Two bent steel tubes, 22 mm in diameter, form the handlebars of a delivery robot. They need a common base on the back of its aluminium mast.

Take the handlebars' centre as datum. The tubes lie level along the base, one to each side, starting 5 mm from the centre. The mast has M5 threads 40 to either side and 19 above and below. Another bracket starts 31 mm above the centre, and a plastic cover leaves 103 mm of width.

People push and lean on the bars: reckon with 150 N downward at the grips, which reach round to the front of the mast, 121 mm from the base's outer face. Dry, indoors. 1,500 a year.

The tubes are steel, so a mild steel base lets them be welded straight on, along both flanks of each tube. It is a flat plate, laser-cut, 100 x 52 mm with 5 mm corners, inside the space given.

Leaning makes 150 x 121 = 18 N m. Over screws 38 mm apart that is 480 N, or 240 N for each of two M5 screws. Bending the plate from the screws to the tube's line takes 480 x 19 mm over 100 mm of width. At 4 mm thick that is 34 MPa.

The four 5.5 mm holes follow the mast's threads. A button head, 9.5 mm wide, stays 3 mm clear of the tube, so a key still reaches it after welding. The powder coat goes on last, over plate and tubes together.

CAD program (CadQuery, mm):

```python
"""Handle plate."""

import cadquery as cq

LAND_XS = (-40, 0, 40)
HANDLE_PLATE, HANDLE_SCREW = (100, 52, 4), 19
CLEAR = {3: 3.4, 4: 4.5, 5: 5.5, 6: 6.6, 8: 9}


def four(x, y):
    return [(x, y), (-x, y), (-x, -y), (x, -y)]


def make_handle_plate():
    return (
        cq.Workplane("XY")
        .box(*HANDLE_PLATE, centered=(True, True, False))
        .edges("|Z")
        .fillet(5)
        .faces(">Z")
        .workplane(origin=(0, 0, HANDLE_PLATE[2]))
        .pushPoints(four(LAND_XS[2], HANDLE_SCREW))
        .hole(CLEAR[5])
    )


result = make_handle_plate()
```
